- Supports the tail of a robot vacuum's fan motor and keeps its hum out of the housing.
- Motor: smooth steel can, 27.7 mm in diameter and 38 mm long, lying level; 15,000 rpm, 80 g.
- Its front end hangs on soft mounts of its own.
- Support: an upright plastic web 1.8 mm thick, with a round cradle of 33 mm diameter, concentric with the motor, open at the top: the web ends 5 mm below the motor's axis. The web stands 10 mm from the motor's rear end.
- The motor with its ring is lowered into the cradle from above.
- Warm, dry air inside the housing.
- One per robot, 100,000 a year.

Between the 27.7 mm can and the 33 mm cradle there is a gap of 2.65 mm all round. A plain rubber ring fills it, and such a ring needs no mould: it is sawn from extruded EPDM tube, which stands the motor's warmth.

The bore is 27 mm, so the ring stretches by 2.6% and grips the can without glue. The outside is 32.4 mm when free, grows to 33.0 on the motor and lies against the whole cradle. A ring of 33 mm when free would grow to about 33.6, which is too large for the cradle. The web ends below the motor's axis, so nothing presses the ring down: the larger one would rest on the cradle's two upper corners and could lift the motor's tail by up to √(16.8² − 15.72²) − 5 = 0.9 mm.

At 8 mm long, it reaches 3 mm past the web on either side. The motor can creep or be fitted a little off, and the steel still does not touch the plastic.

CAD program (CadQuery, mm):

```python
"""Motor ring."""

import cadquery as cq

FAN_RING = (32.4, 27, 8)  # when free; on the motor the outside grows to the cradle's 33

result = (
    cq.Workplane("XY")
    .workplane(offset=-FAN_RING[2] / 2)
    .circle(FAN_RING[0] / 2)
    .circle(FAN_RING[1] / 2)
    .extrude(FAN_RING[2])
)
```
